A robot's forearm turns in a bearing housing that closes the gear case behind it; 1,000 a year. Datum: the gear case's front face and the forearm's axis; x forward, y left, z up, in mm. The face spans y -85 to 136, z -97 to 110. It has M6 threads at y, z = (-4, 98), (66, 98), (125, 63), (125, -23), (68, -71), (-14, -84), (-70, -55), (-63, 56), and 6 mm dowels at (-34, 93) and (98, -47). On the axis sit two 70 x 100 x 16 bearings, from x = 24 and x = 126, and an 80 x 100 x 10 seal from 145. A countershaft's 22 x 6 bearing starts at x = 25, y = 67.8, z = 42.4, and slides endwise. A 141 mm gear wheel reaches to x = 18. The forearm with its load puts 195 N m on the face. Oil inside, spatter outside; the joint at the face is laid on anaerobic flange sealant. Weight counts.

Weight, oil tightness and two bearing seats in line settle this piece: an A356 aluminium sand casting with one core, milled from both ends.

The bearings stand 102 mm apart. At 195 N m on the face, the front one then carries about 1.8 kN. Both seats are bored 0.008 mm under 100 mm, to grip the outer rings against 5 mm shoulders. That grip is for a cold housing: aluminium outgrows the steel rings by about 0.001 mm per degree, so after some 8 degrees of warming only the bearings' preload holds them there. The forearm's weight doesn't turn with it, so the outer rings can bear that. Between them the core widens the room to as much as 127 mm, which saves metal and leaves walls of about 11 to 14 mm.

At the rear the casting follows the gear case's outline and is hollowed round the wheel. Then it slopes into a cone that ends at x = 156, just past the seal. The screw heads sit in spot faces on 14 mm of metal.

One dowel fits a round hole, the other a slot that points at the first, so that their distance may stray. The countershaft's seat is 0.012 mm over its ring, which can slide. Two M6 threads in the front slope take a user's equipment.

The model, in CadQuery:

```python
"""Nose. Here the gear case's front face lies at x = 100, and the forearm's axis at z = 115."""

import math
import cadquery as cq

ELBOW_OFFSET = 115
STOCK = 3  # left on castings for machining
SNUG = 0.008  # a housing under its bearing's outer ring, M6
EASY = 0.012  # a housing over an outer ring that slides in, G6
SLOT_PLAY = 0.5  # each way along a dowel's slot
LEAD_IN = 0.5
FLAT_CORNER = 8
PITCH = {3: 0.5, 4: 0.7, 5: 0.8, 6: 1, 8: 1.25, 10: 1.5, 16: 2}
CLEAR = {3: 3.4, 4: 4.5, 5: 5.5, 6: 6.6, 8: 9, 10: 11, 16: 18.5}


class Gear:
    def __init__(self, module, teeth):
        self.module = module
        self.teeth = teeth

    @property
    def radius(self):
        return self.module * self.teeth / 2


COUNTER_PINION, WHEEL_4 = Gear(1.25, 17), Gear(1.25, 111)
COUNTER_ANGLE = 32
CASE = [(-88, 55, 20), (-45, 15, 30), (70, 22, 30), (139, 80, 20), (139, 190, 25), (88, 228, 30), (-36, 228, 30), (-88, 160, 30)]
CASE_FACE = 100
NOSE_SCREWS = [(-4, 213), (66, 213), (125, 178), (125, 92), (68, 44), (-14, 31), (-70, 60), (-63, 171)]
NOSE_SEAT, NOSE_END = 114, 256
NOSE_MOUNTS = [(139, y, 195) for y in (45, 95)]  # M6, for the user's equipment
NOSE_ROWS = [(97, 0.97, 25, 121), (127, 0.96, 25, 121), (140, 0.86, 25, 121), (160, 0.5, -6, 112)]  # x, share of the case's outline, y and z that it shrinks to
NOSE_CONE = [(0, 110), (80, 110), (77, 160), (68, 212, 20), (57, 222, 4), (56, 259), (0, 259)]
TUBE_REAR = 121
TUBE_BEARINGS = (124, 226)
COUNTER_X, COUNTER_RELIEF = (58, 131), 28  # the relief lets the front bearing pass beside the wheel of axis 4
WAYS = {"+X": ((0, 1, 0), (1, 0, 0)), "-X": ((0, 1, 0), (-1, 0, 0)), "+Z": ((1, 0, 0), (0, 0, 1))}


def facing(way, at=(0, 0, 0)):
    """A place whose z points that way."""
    return cq.Location(cq.Plane(at, *WAYS[way]))


def polar(radius, angle):
    return radius * math.cos(math.radians(angle)), radius * math.sin(math.radians(angle))


def outline(points, plane="XY"):
    """A closed wire through corners (u, v) or (u, v, radius)."""
    spots, ends = [cq.Vector(*p[:2]) for p in points], []
    for k, here in enumerate(spots):
        radius = points[k][2] if len(points[k]) > 2 else 0
        back, on = (spots[k - 1] - here).normalized(), (spots[(k + 1) % len(spots)] - here).normalized()
        if radius:
            half = back.getAngle(on) / 2
            crown = here + (back + on).normalized() * (radius / math.sin(half) - radius)
            ends.append((here + back * (radius / math.tan(half)), crown, here + on * (radius / math.tan(half))))
        else:
            ends.append((here,))
    path = cq.Workplane(plane).moveTo(ends[0][0].x, ends[0][0].y)
    for k, corner in enumerate(ends):
        if k:
            path = path.lineTo(corner[0].x, corner[0].y)
        if len(corner) > 1:
            path = path.threePointArc(corner[1], corner[2])
    return path.close()


def oblong(u0, u1, v0, v1, radius=0):
    return [(u0, v0, radius), (u1, v0, radius), (u1, v1, radius), (u0, v1, radius)]


def spin(points, at):
    """Revolves corners (radius, x) about the line along x through (y, z)."""
    plane = cq.Plane((0, *at), (0, 1, 0), (0, 0, -1))
    return outline(points, plane).revolve(360, (0, 0, 0), (0, 1, 0))


class Cut:
    """A feature that a tool coming from `way` makes. Holes begin at `at`; faces, flats and spot faces end there."""

    def __init__(self, kind, way, at, d, depth, other=0, through=False):
        self.kind = kind
        self.way = way
        self.at = at
        self.d = d
        self.depth = depth
        self.other = other  # a flat's width, a thread's pitch, a slot's angle
        self.through = through


def faced(way, at, d, height=STOCK + 2):
    return Cut("face", way, at, d, height)


def flat(way, at, length, width, height=STOCK + 2):
    return Cut("flat", way, at, length, height, width)


def pocket(way, at, d, depth):
    return Cut("pocket", way, at, d, depth)


def seat(way, at, d, depth):
    """A fitting bore with a lead-in."""
    return Cut("seat", way, at, d, depth)


def drilled(way, spots, d, depth, kind="hole", through=True):
    return [Cut(kind, way, at, d, depth, 0, through) for at in spots]


def tapped(way, spots, d, depth):
    return [Cut("tap", way, at, d, depth, PITCH[d]) for at in spots]


def dowel_slot(way, at, d, depth, angle=0):
    """For a second dowel, or one beside a pilot. It points at the first, so that their distance may stray."""
    return Cut("slot", way, at, d, depth, angle)


def zero_mark(way, at):
    """A dot on each side of a joint. The two face each other at the joint's zero, where the resolvers' count of turns is set."""
    return Cut("hole", way, at, 3, 1.5)


def drill_depth(cut):
    """How far the drill's full diameter goes."""
    if cut.kind == "tap":
        return cut.depth + 2.5 * cut.other
    return cut.depth + (1 if cut.through or cut.kind == "ream" else 0)


def cutter_room(cut):
    """What the tools of a feature sweep."""
    r, deep = cut.d / 2, cut.depth
    if cut.kind == "flat":
        room = outline(oblong(-r, r, -cut.other / 2, cut.other / 2, FLAT_CORNER)).extrude(deep)
    elif cut.kind == "slot":
        room = cq.Workplane("XY").slot2D(2 * SLOT_PLAY + cut.d, cut.d, cut.other).extrude(-deep)
    else:
        core = r - {"tap": cut.other / 2, "ream": 0.1}.get(cut.kind, 0)
        tip = [(core, -drill_depth(cut)), (0, -drill_depth(cut) - core * math.tan(math.radians(20)))]
        section = {"face": oblong(0, r, 0, deep), "spot": oblong(0, r, 0, deep), "pocket": oblong(0, r, -deep, 0),
                   "seat": [(0, 0), (r + LEAD_IN, 0), (r, -LEAD_IN), (r, -deep), (0, -deep)],
                   "hole": [(0, 0), (r, 0), *tip],
                   "tap": [(0, 0), (r, 0), (r, -deep), (core, -deep), *tip],
                   "ream": [(0, 0), (r, 0), (r, -deep), (core, -deep), *tip]}[cut.kind]
        room = outline(section, "XZ").revolve(360, (0, 0, 0), (0, 1, 0))
    return room.val().moved(facing(cut.way, cut.at))


def beside(centre, distance, angle):
    y, z = polar(distance, angle)
    return (centre[0] + y, centre[1] + z)


AXIS_4 = (0, ELBOW_OFFSET)
COUNTER = beside(AXIS_4, WHEEL_4.radius + COUNTER_PINION.radius, COUNTER_ANGLE)
SUMP = ((88, 106), 27)
NOSE_DOWELS = [(CASE_FACE, *at) for at in ((-34, 208), (98, 68))]
DOWEL_LINE = cq.Vector(*NOSE_DOWELS[1]) - cq.Vector(*NOSE_DOWELS[0])
NOSE_CUTS = [
    flat("-X", (CASE_FACE, 25, 121), 236, 222),
    seat("-X", (TUBE_REAR, *AXIS_4), 100 - SNUG, TUBE_BEARINGS[0] + 16 - TUBE_REAR),
    pocket("-X", (TUBE_REAR, *COUNTER), COUNTER_RELIEF, COUNTER_X[1] - 6 - TUBE_REAR),
    seat("-X", (COUNTER_X[1] - 6, *COUNTER), 22 + EASY, 6),
    pocket("-X", (COUNTER_X[1], *COUNTER), 18, 1),
    *drilled("-X", [(CASE_FACE, *at) for at in NOSE_SCREWS], CLEAR[6], NOSE_SEAT - CASE_FACE),
    *drilled("-X", NOSE_DOWELS[:1], 6, 9, "ream", False),
    dowel_slot("-X", NOSE_DOWELS[1], 6, 9, -math.degrees(math.atan2(DOWEL_LINE.z, DOWEL_LINE.y))),
    faced("+X", (NOSE_END, *AXIS_4), 118),
    seat("+X", (NOSE_END, *AXIS_4), 100 - SNUG, NOSE_END - TUBE_BEARINGS[1]),
    *[Cut("spot", "+X", (NOSE_SEAT, *at), 16 if math.dist(at, AXIS_4) > 90 else 12, 34) for at in NOSE_SCREWS],  # narrower beside the gear room
    *[Cut("spot", "+X", at, 12, 16) for at in NOSE_MOUNTS],
    *tapped("+X", NOSE_MOUNTS, 6, 10),
    zero_mark("+Z", (NOSE_END - 4, 0, ELBOW_OFFSET + NOSE_CONE[-2][0] + 0.3))]


def nose_skin():
    rows = [outline([(y + (u - y) * part, z + (v - z) * part, r * part) for u, v, r in CASE],
                    cq.Plane.named("YZ", (x, 0, 0))).val() for x, part, y, z in NOSE_ROWS]
    return cq.Workplane(obj=cq.Solid.makeLoft(rows, True)).union(spin(NOSE_CONE, AXIS_4))


def nose_core():
    core = spin([(0, 100), (44, 100), (45, TUBE_REAR), (45, 146), (64, 156, 6), (58, 204, 6), (45, 216), (45, 259), (43, 285), (0, 285)], AXIS_4)
    for at, radius in ((AXIS_4, 74), (COUNTER, 40), SUMP):  # gear room
        core = core.union(spin([(0, 70), (radius - 0.5, 70), (radius + 0.5, NOSE_ROWS[0][0]), (radius - 0.5, TUBE_REAR, 2), (0, TUBE_REAR)], at))
    return core


nose = nose_skin().cut(nose_core())

result = cq.Workplane(obj=nose.val().cut(*[cutter_room(cut) for cut in NOSE_CUTS]))
```
